- Closes the gap between a food chute's foot and the gate that swings under it, against drips and warm air.
- Datum: the chute's lower edge, z = 0, on its axis.
- Chute foot: 66.6 mm outside, 63.6 mm inside; the lowest 5 mm of the outside is free.
- Gate: flat top at z = -2, out to 37 mm radius when shut. From there a ramp drops 1.6 mm to its edge at 40 mm. It arrives sideways, on an arm from a pivot 76 mm off the axis. The arm's top is also at z = -2, and its sides are square, without a ramp.
- A plunger's scraper, 63.8 mm across, passes down through the opening.
- The chute is lowered with the seal on it through a 72.1 mm collar.
- Must come off by hand for washing, and stay on when the gate drags at it.
- Wet food, 5 °C on one side and room air on the other. 10,000 a year.

The gate comes from the side, so a face seal would be pushed off or would need a lifting gate. A flexible lip can ride up the gate's ramp instead.

The lip is about 0.6 mm thick and flares outward to 70.8 mm. Its free tip hangs at z = -2.7, so the shut gate bends it up by 0.7 mm. The ramp's edge lies at -3.6, well below the tip, and slides under it. The gate's arm has no such ramp: on the pivot's side its square flank stands 0.7 mm above the free tip, and can catch the lip and fold it. So the gate's designer is asked to bevel the top edge of the arm's side that leads as the gate shuts, like the rim: 1.6 mm down over 3 mm, outside the 37 mm radius of the flat. The bevel's foot then lies at -3.6 too, 0.9 mm below the free tip, and the lip is drawn to ride up it. The flat part of the gate reaches beyond the lip all round, and the lip still passes the 72.1 mm collar.

A sleeve 5 mm high and 1.6 mm thick holds the ring on. Its 65.4 mm bore is stretched 1.9% over the chute, with no clip to lose in washing. A small ledge, 0.6 mm thick, stops against the chute's edge and sets the lip's height. Its bore is 64 mm, so the scraper passes.

Pressed silicone is soft enough to be stripped off the core past the lip.

The model, in build123d:

```python
"""Gate seal. Silicone ring that is stretched onto the chute's foot; the shut gate bends its lip up."""

from build123d import *

CELL_D = 62
CHUTE_END = 61
SLEEVE_H, LIP_SET = 5, 0.7  # height of the sleeve that grips the chute, and how far the shut gate bends the lip
GATE_Z = 55
GATE_T = 4


def feature(solids, mode=Mode.ADD, inside=None):
    add([s for solid in solids for s in (solid & inside).solids()] if inside else solids, mode=mode)


def turned(*points, at=(0, 0), **how):
    """A body of revolution from its (r, z) outline."""
    outline = Face(Wire.make_polygon([(r, 0, z) for r, z in points]))
    feature([Pos(*at) * Solid.revolve(outline, 360, Axis.Z)], **how)


r, tip = CELL_D / 2 + 1, GATE_Z + GATE_T - LIP_SET - CHUTE_END
grip, outer = r + 0.7, r + 2.3
with BuildPart() as seal:
    turned((grip, SLEEVE_H), (outer, SLEEVE_H), (outer, -0.6), (r + 1.1, -0.6), (r + 3.4, tip + 0.5), (r + 3, tip), (r, -0.6), (r, 0), (grip, 0))

result = seal.part
```
